- Lower half of an outdoor dish motor's gearbox. Needed: 30,000 a year.
- Datum: output axis at the cover's rim; x to the nose, z up. A 1.2 mm gasket lies below the rim.
- Output: bearing 42 × 12 mm on z −24, lip seal 30 × 5 mm below.
- Worm along y at x −40.5, z 7: fixed bush 20 mm wide, flange back at y 35.5; sliding bush 12 mm wide, y −17 to −26, backed by a wedge reaching to y −31.5. Thrust 1.6 kN either way.
- Motor frame: two M4 at x −66.5, y 2 and −10, z −8.5.
- Circuit board: 43.5 × 55 mm, underside z −17; F sockets at x −87, y ±14.
- Limit switches: M2 at x −2.25 and 4.25, y ±37.3, z −7.
- Cover: M4 screws at (25.4, ±30.3), (−15, ±39.5), (−100, ±39.5).
- Tilt-lock M8 bolts: x −117.8, z −17.6, faces 98 mm apart, 7.5 kN each.

So many seats at so many heights, 30,000 times a year, call for a die casting. In A380 the tub has 3 mm walls and 1.5 degrees of draft. Posts and bosses grow from the floor, so one opening of the die frees them. Only the lock pads need slides. The rim, the bearing and seal seats and the bush seats are then machined from the open side.

The worm's thrust is the hard load. It acts 32 mm above the floor, so 1.6 kN tips the loaded pedestal with 51 N m. A web between the two pedestals, 4 mm thick at its top and 15 mm high, ties them together.

The lock pads are ovals of 22 × 13 mm, so that they reach across the slot in the plate they clamp. Two 3 mm holes in the rear corner and two ahead of the web drain and vent the case. A ring under the output sheds water and carries an angle scale. The casting is powder coated.

CAD program (CadQuery, mm):

```python
"""Housing."""

import math
import cadquery as cq


def sin(a):
    return math.sin(math.radians(a))


def cos(a):
    return math.cos(math.radians(a))


def tan(a):
    return math.tan(math.radians(a))


def polar(r, a, centre=(0, 0)):
    return (centre[0] + r * cos(a), centre[1] + r * sin(a))


ELEVATION = 40  # as set for latitude 50
SWING = 75  # east and west
SHEET = 3
BRACKET_HALF = 52
SLOT_R = 89
LOCK_ANGLE = -78
HALF, REAR, CORNER_R, WALL, DRAFT = 46.5, -125.5, 18, 3, 1.5
RIB_DRAFT, BLEND = 1, 0.8
GASKET_T = 1.2
RIM, BOTTOM = -GASKET_T, -28
FLOOR = BOTTOM + WALL
PIVOT = (-76, 61)
LOCK_WAY = LOCK_ANGLE - ELEVATION
LOCK = polar(SLOT_R, LOCK_WAY, PIVOT)
BOSS_FACE = BRACKET_HALF - SHEET  # where the lock pads meet the cheeks, the bracket's two side plates, once the bolts are tight
LOCK_BOSS_R, LOCK_BOSS_IN, LOCK_THREAD = 6.6, 28.5, 13.5
LOCK_PAD, LOCK_PAD_DEEP, LOCK_PAD_DRAFT = 11, 17, 1  # an oval pad reaches across the slot and bears on 113 mm2
RING_D, RING_IN_D, RING_Z = 71, 63, -32
SEAM_INSET = 7
CASE_SCREWS = [(x, side * y) for x, y in (polar(HALF - SEAM_INSET, 50), (-15, HALF - SEAM_INSET), (-100, HALF - SEAM_INSET)) for side in (-1, 1)]
CASE_SEAT_Z = -6
DOWELS = [(HALF - 6.5, 0), (REAR + 6.5, 0)]
DOWEL_D = 3
DOWEL_L = 10
PIN_GRIP = 0.03  # the seat of a pressed pin is reamed so much under size
STOCK = 0.4
RIM_STOCK = 0.8
DRAIN_D, DRAINS = 3, [(REAR + 5.3, side * 12) for side in (-1, 1)]  # in the corner that is lowest at every elevation; they also vent the case
LOW_BEARING, LOW_BEARING_Z = (20, 27, 42, 12), -24  # 6004: bore, inner ring, outside, width
SEAL_D = 30
SEAL_Z = -29.5
WORM_MODULE, WHEEL_TEETH, WORM_PITCH_D = 1.5, 42, 18
WORM_X, WORM_Z = -(WORM_MODULE * WHEEL_TEETH + WORM_PITCH_D) / 2, 7
HUB_LOW = -8.5
STOP_R = 27
STOP_ANGLE = 90 - SWING
DISC_T = 1.5
DISC_Z = HUB_LOW - DISC_T  # clamped between the shaft's collar and the wheel's hub
SWITCH_H = 6.5
SWITCH_T = 5.8
SWITCH_PITCH = 6.5
SWITCH_OFFSET = 4
SWITCH_X, SWITCH_Y, SWITCH_Z = -3, 32.3, -7  # of the plunger's root
SWITCH_HOLES = [(SWITCH_OFFSET + s * SWITCH_PITCH / 2, SWITCH_H - 1.5) for s in (-1, 1)]
SWITCH_SCREWS = [(SWITCH_X + x, side * (SWITCH_Y + y)) for side in (-1, 1) for x, y in SWITCH_HOLES]
ZERO_X, ZERO_Z = -30.3, DISC_Z + (DISC_T - SWITCH_T) / 2  # the zero switch, under the worm
ZERO_SCREWS = [(ZERO_X - y, x) for x, y in SWITCH_HOLES]
LEAD_D, NOTCH_X, NOTCH_Y, NOTCH_Z = 1.2, -14, 27, -16  # the switches' wires, and the notch that holds them under the stops
ACCESS_D, ACCESS = 4, [polar(STOP_R, side * STOP_ANGLE) for side in (-1, 1)]
FAR_THRUST = 33.5
BUSH_W = 12
BLOCK_W = 20
FLANGE_T = 2
BUSH_EAR_T = 3
BUSH_LOW, FAR_POST_TOP = WORM_Z - BUSH_W / 2, WORM_Z + BLOCK_W / 2 - BUSH_EAR_T
BUSH_SCREWS = [(WORM_X + s * 13.3, 38.6) for s in (-1, 1)]
FAR_POST_HALF, FAR_POST_BACK = 16.2, 42.7
BUSH_TRAVEL = 0.6
BUSH_RIB_Y = -21.5
ANVIL_Y, ANVIL_T, PLATE_Z, PLATE_T = -31.5, 5, 23.5, 2
PLATE_SCREWS = [(WORM_X + s * 14.8, -29.5) for s in (-1, 1)]
CRANK_PIN = (WORM_X - 13.2, -14.5)
CRANK_PIN_D = 4
CRANK_PIN_L = 28
CRANK_Z = 4
TIE_X, TIE_T, TIE_TOP, TIE_BLEND, TIE_DRAFT = CRANK_PIN[0], 3.6, -10, 6, 2  # a web on the floor ties the two pedestals together against the worm's thrust
TIE_DRAINS = [(TIE_X + 4.3, side * 6) for side in (-1, 1)]  # they empty the room ahead of the web
CRANK_PIN_DEEP = CRANK_Z + CRANK_PIN_L - PLATE_Z - PLATE_T
ADJUST_Z, MESH_SCREW_X, PLAY_SCREW_X = 17.5, WORM_X - 3.5, WORM_X + 3.5
PINION_TEETH = 13
FINAL_TEETH = 42
COARSE = 0.8
THIRD_AT = polar(COARSE * (PINION_TEETH + FINAL_TEETH) / 2, 180, (WORM_X, WORM_Z))
LUG_Y, LUG_T, LUG_HALF, LUG_HOLE = 37, 3, 3.2, 3.1  # the third gear's pin ends in a lug of the housing
FOOT_Z = -8.5
FOOT_X = -66.5
FOOT_SCREWS = [(FOOT_X, 2), (FOOT_X, -10)]
BOARD_Z = -17
BOARD_SCREWS = [(-109, -22), (-109, 22), (-77, 0)]
PORTS = [(-87, -14), (-87, 14)]  # receiver, converter
F_D = 9.525
BOOT_RING_D = 21
BOOT_RING_H = 5
BUTTON, LED, RESET = (-105, 7), (-105, -3), (-105, -10)
BUTTON_HOLE, LED_HOLE, PINHOLE = 8, 3.5, 2
COARSE_PITCH = {2: 0.4, 3: 0.5, 4: 0.7, 8: 1.25}
TAP_DRILL = {2: 1.6, 3: 2.5, 4: 3.3, 8: 6.8}
REAM_STOCK, REAM_PAST = 0.12, 0.6
HOUSING_TAPS = [
    (SWITCH_SCREWS, SWITCH_Z, 2, 5),
    (ZERO_SCREWS, ZERO_Z, 2, 5),
    (BOARD_SCREWS, BOARD_Z, 3, 5.5),
    (BUSH_SCREWS, FAR_POST_TOP, 3, 6),
    (PLATE_SCREWS, PLATE_Z, 3, 7),
    (FOOT_SCREWS, FOOT_Z, 4, 8),
]
FLOOR_HOLES = [*((p, ACCESS_D) for p in ACCESS), *((p, DRAIN_D) for p in DRAINS + TIE_DRAINS), (RESET, PINHOLE)]


def drilled_depth(d, thread):
    """The tap drill runs on two pitches past the thread."""
    return thread + 2 * COARSE_PITCH[d]


def pilot_drill(d):
    """The stock drill, in steps of 0.1, that leaves the reamer its cut."""
    return math.floor(10 * (d - REAM_STOCK)) / 10


def turned(profile, at=cq.Location()):
    """Revolves a profile of (radius, z) about z."""
    body = cq.Workplane("XZ").polyline(profile).close().revolve(360, (0, 0, 0), (0, 1, 0))
    return cq.Workplane(obj=body.val().moved(at))


def post(places, d, tip, root, draft=RIB_DRAFT):
    """Round bosses or core pins, d across at the tip and growing toward the root."""
    grown = d / 2 + abs(tip - root) * tan(draft)
    low_r, high_r = (grown, d / 2) if tip > root else (d / 2, grown)
    cone = cq.Solid.makeCone(low_r, high_r, abs(tip - root))
    return cq.Workplane("XY", origin=(0, 0, min(tip, root))).pushPoints(places).eachpoint(lambda at: cone.moved(at), True)


def rib(xs, ys, tip, root, r=1.2, draft=RIB_DRAFT):
    """A rib or pad between xs and ys at its tip, growing toward the root."""

    def level(grown):
        return cq.Sketch().rect(abs(xs[1] - xs[0]) + 2 * grown, abs(ys[1] - ys[0]) + 2 * grown).vertices().fillet(r + grown)

    return (
        cq.Workplane("XY", origin=(sum(xs) / 2, sum(ys) / 2, tip))
        .placeSketch(level(0), level(abs(tip - root) * tan(draft)).moved(cq.Location(cq.Vector(0, 0, root - tip))))
        .loft(ruled=True)
    )


def block(xs, ys, zs):
    return cq.Workplane("XY").box(*(abs(b - a) for a, b in (xs, ys, zs))).translate((sum(xs) / 2, sum(ys) / 2, sum(zs) / 2))


def drilled(at, drill, drill_depth, d, depth, point=118):
    """A hole down the z of its place, ending in the drill's point and widened to d as far as depth."""
    return turned(
        [
            (0, 1),
            (drill / 2, 1),
            (drill / 2, 0),
            (d / 2, 0),
            (d / 2, -depth),
            (drill / 2, -depth),
            (drill / 2, -drill_depth),
            (0, -drill_depth - drill / 2 / tan(point / 2)),
        ],
        at,
    )


def tapped(at, d, thread):
    return drilled(at, TAP_DRILL[d], drilled_depth(d, thread), d, thread)


def reamed(at, d, depth):
    """The pilot drill runs on a little past the reamer."""
    return drilled(at, pilot_drill(d), depth + REAM_PAST, d, depth)


def facing(x, y, z, side):
    """A place whose z points along y, to that side."""
    return cq.Location(cq.Vector(x, y, z), cq.Vector(1, 0, 0), -90 * side)


def plan(inset, z, rear=REAR):
    """The gearbox seen along its shaft: a round nose, straight sides and rounded rear corners."""
    side, r = HALF - inset, CORNER_R - inset
    return (
        cq.Workplane("XY", origin=(0, 0, z))
        .moveTo(0, side)
        .lineTo(rear + r, side)
        .threePointArc(polar(r, 135, (rear + r, side - r)), (rear, side - r))
        .lineTo(rear, r - side)
        .threePointArc(polar(r, 225, (rear + r, r - side)), (rear + r, -side))
        .lineTo(0, -side)
        .threePointArc((side, 0), (0, side))
        .close()
    )


def tub(inset):
    """The lower housing's skin, or with an inset the room inside it."""
    low = BOTTOM + inset
    taper = (RIM - low) * tan(DRAFT)
    levels = [plan(inset, RIM, REAR + inset).val(), plan(inset + taper, low, REAR + inset + taper).val()]
    return cq.Workplane(obj=cq.Solid.makeLoft(levels, True)).faces("<Z").edges().fillet(max(3 - inset, 1.5))


def tie_web(root):
    # From the crank's post to the rear post of the fixed bush, blending up into both
    near, far = CRANK_PIN[1] + 3, FAR_THRUST + FLANGE_T - STOCK
    web = rib((TIE_X - TIE_T / 2, TIE_X + TIE_T / 2), (CRANK_PIN[1], LUG_Y), TIE_TOP + TIE_BLEND, root, 1, TIE_DRAFT)
    return web.cut(block((TIE_X - TIE_T, TIE_X + TIE_T), (near, far), (TIE_TOP, 0)).edges("|X and <Z").fillet(TIE_BLEND))


def housing_fittings():
    # Bosses, posts and ribs that stand on the lower housing's floor
    root, seat_top = FLOOR - 1, LOW_BEARING_Z + LOW_BEARING[3]
    inside = post([(0, 0)], LOW_BEARING[2] + 2 * WALL, seat_top, root, DRAFT)
    for angle, reach in ((0, 39), (-50, 35), (50, 35), (-140, 40), (140, 50), (180, 62)):
        inside = inside.union(rib((23, reach), (-1.2, 1.2), FLOOR + 6, root, 1, 3).rotate((0, 0, 0), (0, 0, 1), angle))
    inside = (
        inside.union(post(CASE_SCREWS, 12, RIM, root, DRAFT))
        .union(rib((DOWELS[0][0] - 3.2, HALF), (-3.2, 3.2), RIM, root, 3))
        .union(rib((REAR, DOWELS[1][0] + 3.2), (-3.2, 3.2), RIM, root, 3))
        .union(post(BOARD_SCREWS, 6.4, BOARD_Z, root, 2))
        .union(post(FOOT_SCREWS, 7.5, FOOT_Z, root))
        .union(rib((FOOT_X - 1.5, FOOT_X + 1.5), [y for _, y in FOOT_SCREWS], FOOT_Z - 1, root))
    )
    (first, y), (second, _) = SWITCH_SCREWS[2:]
    for side in (-1, 1):
        inside = (
            inside.union(rib((first - 2.2, second + 2.2), (side * (y - 2.2), side * (y + 2.2)), SWITCH_Z, root, 2.1))
            .union(rib((NOTCH_X - 1.2, NOTCH_X + 1.2), (side * 18, side * 36), NOTCH_Z + 3, root, 1, 3))
            .cut(rib((NOTCH_X - 4, NOTCH_X + 4), (side * (NOTCH_Y - LEAD_D), side * (NOTCH_Y + LEAD_D)), NOTCH_Z - 2, NOTCH_Z + 4, 0.5, 3))
            .union(rib((REAR, LOCK[0] + LOCK_BOSS_R), (side * LOCK_BOSS_IN, side * HALF), LOCK[1] + LOCK_BOSS_R, root, 2, 3))
        )
    (x, first), (_, second) = ZERO_SCREWS
    inside = inside.union(rib((x - 2.2, x + 2.2), (first - 2.2, second + 2.2), ZERO_Z, root, 2.1, 2))
    # Far pedestal: two posts for the fixed bush, tied to the wall, and the lug for the third gear's pin
    for x, y in BUSH_SCREWS:
        xs = sorted((WORM_X + math.copysign(BLOCK_W / 2 - STOCK, x - WORM_X), WORM_X + math.copysign(FAR_POST_HALF, x - WORM_X)))
        inside = inside.union(rib(xs, (FAR_THRUST + FLANGE_T - STOCK, FAR_POST_BACK), FAR_POST_TOP + STOCK, root))
        inside = inside.union(rib(xs, (y, HALF), RIM - 1, root))
    x, z = THIRD_AT
    inside = inside.union(rib((x - LUG_HALF, BUSH_SCREWS[0][0]), (LUG_Y, LUG_Y + LUG_T), z + 4.5, root))
    inside = inside.union(rib((BUSH_SCREWS[1][0], CASE_SCREWS[3][0]), (LUG_Y + LUG_T, HALF), RIM - 1, root))
    # Near pedestal: the wedge's anvil between two posts, the sliding bush's rail and the crank's post
    inside = inside.union(rib([x for x, _ in PLATE_SCREWS], (ANVIL_Y - ANVIL_T, ANVIL_Y), PLATE_Z, root))
    for x, y in PLATE_SCREWS:
        inside = inside.union(rib((x - 3.1, x + 3.1), (ANVIL_Y - ANVIL_T + 0.5, y + 3.1), PLATE_Z, root, 3))
    for s in (-1, 1):
        inside = inside.union(rib((WORM_X + s * 8.5, WORM_X + s * 11.5), (-HALF, ANVIL_Y - 2), RIM - 1, root))
    stop_x = WORM_X + BUSH_W / 2 + BUSH_TRAVEL
    return (
        inside.union(rib((CRANK_PIN[0], stop_x), (BUSH_RIB_Y - 1.8, BUSH_RIB_Y + 1.8), BUSH_LOW + STOCK, root))
        .union(rib((stop_x - STOCK, stop_x + 3), (BUSH_RIB_Y - 2.2, BUSH_RIB_Y + 2.2), WORM_Z + 2, root))
        .union(rib((CRANK_PIN[0] - 3.5, CRANK_PIN[0] - 0.5), (ANVIL_Y + 2, CRANK_PIN[1]), BUSH_LOW, root))
        .union(rib((CRANK_PIN[0] - 3, CRANK_PIN[0] + 3), (ANVIL_Y + 2, CRANK_PIN[1]), BUSH_LOW - 1, root))
        .union(post([CRANK_PIN], 7.4, CRANK_Z, root))
        .union(tie_web(root))
    )


def rim_band(z, height, width):
    """A band of that width round the gearbox's plan."""
    return plan(0, z).extrude(height).cut(plan(width, z, REAR + width).extrude(height))


def lock_pad(side):
    """The oval that a lock bolt draws against the cheek; its long axis lies across the slot."""
    grown = LOCK_PAD_DEEP * tan(LOCK_PAD_DRAFT)
    return (
        cq.Workplane("XZ", origin=(LOCK[0], side * BOSS_FACE, LOCK[1]))
        .ellipse(LOCK_PAD, LOCK_BOSS_R, LOCK_WAY)
        .workplane(offset=side * LOCK_PAD_DEEP)
        .ellipse(LOCK_PAD + grown, LOCK_BOSS_R + grown, LOCK_WAY)
        .loft(ruled=True)
        .cut(tub(WALL / 2))
    )


def housing_casting():
    """The lower housing as it leaves the die."""
    seat_top = LOW_BEARING_Z + LOW_BEARING[3]
    clip = tub(WALL / 2).union(plan(WALL + 0.3, RIM, REAR + WALL + 0.3).extrude(PLATE_Z + 2))
    housing = (
        tub(0)
        .cut(tub(WALL))
        .union(housing_fittings().intersect(clip))
        .union(rim_band(RIM, RIM_STOCK, WALL))
        .union(post(CASE_SCREWS, 7, STOCK, RIM - 1))  # collars limit the gasket's squeeze
    )
    # Underside: drip ring with the angle scale, seal boss and the boots' flanges
    housing = (
        housing.union(post([(0, 0)], RING_D, RING_Z, BOTTOM + 1, 4))
        .cut(post([(0, 0)], RING_IN_D - 1, BOTTOM, RING_Z - 1, 5))
        .union(post([(0, 0)], SEAL_D + 2 * WALL, RING_Z, BOTTOM + 1, 4))
        .union(post(PORTS, BOOT_RING_D, BOTTOM - BOOT_RING_H, BOTTOM + 1, 2.5))
        .cut(post(PORTS, BOOT_RING_D - 4, BOTTOM, BOTTOM - BOOT_RING_H - 1, 4.5))
        .edges()
        .filter(lambda e: e.IsClosed() and abs(e.Center().z - BOTTOM) < 0.01)
        .fillet(BLEND)
    )
    tick = (
        cq.Workplane("YZ", origin=(RING_IN_D / 2 - 1, 0, 0))
        .polyline([(-0.6, RING_Z - 0.1), (0.6, RING_Z - 0.1), (0, RING_Z + 0.5)])
        .close()
        .extrude(6)
    )
    for angle in range(-SWING, SWING + 1, 15):
        housing = housing.cut(tick.rotate((0, 0, 0), (0, 0, 1), angle))
    for side in (-1, 1):
        face = facing(LOCK[0], side * BOSS_FACE, LOCK[1], side)
        housing = housing.union(lock_pad(side)).cut(turned([(0, 1), (3.1, 1), (2.3, -14), (0, -14)], face))
    # Cored holes
    core = turned(
        [
            (0, seat_top + 1),
            (LOW_BEARING[2] / 2 - 0.3, seat_top + 1),
            (LOW_BEARING[2] / 2 - 0.9, LOW_BEARING_Z + STOCK),
            (SEAL_D / 2 - 0.3, LOW_BEARING_Z + STOCK),
            (SEAL_D / 2 - 0.8, SEAL_Z + STOCK),
            (11.3, SEAL_Z + STOCK),
            (11, RING_Z),
            (0, RING_Z),
        ]
    )
    housing = (
        housing.cut(core)
        .cut(post(CASE_SCREWS, 7.4, CASE_SEAT_Z, RING_Z - 1, 2))
        .cut(post(CASE_SCREWS, 4.4, STOCK, CASE_SEAT_Z, 3.5))
    )
    for places, d in ((PORTS, F_D + 0.2), ([BUTTON], BUTTON_HOLE), ([LED], LED_HOLE)):
        housing = housing.cut(post(places, d, FLOOR, BOTTOM, 5))
    return housing


seat_top = LOW_BEARING_Z + LOW_BEARING[3]
# The rim and the collars are faced in one set-up
housing = (
    housing_casting()
    .cut(rim_band(RIM, RIM_STOCK, WALL + 0.1))
    .cut(cq.Workplane("XY").pushPoints(CASE_SCREWS).circle(4).extrude(1))
)
# Seats of the 6004 bearing and the lip seal, with their lead-in
r = LOW_BEARING[2] / 2
housing = housing.cut(
    turned(
        [
            (0, seat_top),
            (r + 0.5, seat_top),
            (r, seat_top - 0.5),
            (r, LOW_BEARING_Z),
            (SEAL_D / 2 + 0.5, LOW_BEARING_Z),
            (SEAL_D / 2, LOW_BEARING_Z - 0.5),
            (SEAL_D / 2, SEAL_Z),
            (0, SEAL_Z),
        ]
    )
)
# Seats of the worm's bushes
posts = (WORM_X - FAR_POST_HALF - 1, WORM_X + FAR_POST_HALF + 1)
housing = (
    housing.cut(block(posts, (FAR_THRUST, HALF - WALL), (FAR_POST_TOP, FAR_POST_TOP + 1)))
    .cut(block((WORM_X - BLOCK_W / 2, WORM_X + BLOCK_W / 2), (FAR_THRUST, HALF - WALL), (BUSH_LOW - 0.5, FAR_POST_TOP)))
    .cut(block(posts, (FAR_THRUST, FAR_THRUST + FLANGE_T), (BUSH_LOW - 0.5, FAR_POST_TOP)))
    .cut(block((CRANK_PIN[0] - 0.2, WORM_X + BUSH_W / 2 + BUSH_TRAVEL), (BUSH_RIB_Y - 2.7, BUSH_RIB_Y + 2.7), (BUSH_LOW, WORM_Z + 3)))
)
for places, top, d, thread in HOUSING_TAPS:
    for x, y in places:
        housing = housing.cut(tapped(cq.Location(cq.Vector(x, y, top)), d, thread))
for x, y in DOWELS:
    housing = housing.cut(reamed(cq.Location(cq.Vector(x, y, RIM)), DOWEL_D - PIN_GRIP, DOWEL_L / 2))
housing = housing.cut(reamed(cq.Location(cq.Vector(*CRANK_PIN, CRANK_Z)), CRANK_PIN_D - PIN_GRIP, CRANK_PIN_DEEP))
housing = housing.cut(
    cq.Workplane("XZ", origin=(THIRD_AT[0], LUG_Y + LUG_T / 2, THIRD_AT[1])).circle(LUG_HOLE / 2).extrude((LUG_T + 1) / 2, both=True)
)
for side in (-1, 1):
    housing = housing.cut(tapped(facing(LOCK[0], side * BOSS_FACE, LOCK[1], side), 8, LOCK_THREAD))
for x, d in ((MESH_SCREW_X, 4), (PLAY_SCREW_X, 3)):
    housing = housing.cut(
        cq.Workplane("XZ", origin=(x, ANVIL_Y - ANVIL_T / 2, ADJUST_Z)).circle(d / 2).extrude((ANVIL_T + 1) / 2, both=True)
    )
for (x, y), d in FLOOR_HOLES:
    housing = housing.cut(cq.Workplane("XY", origin=(x, y, BOTTOM)).circle(d / 2).extrude(WALL + 1.5))

result = housing
```
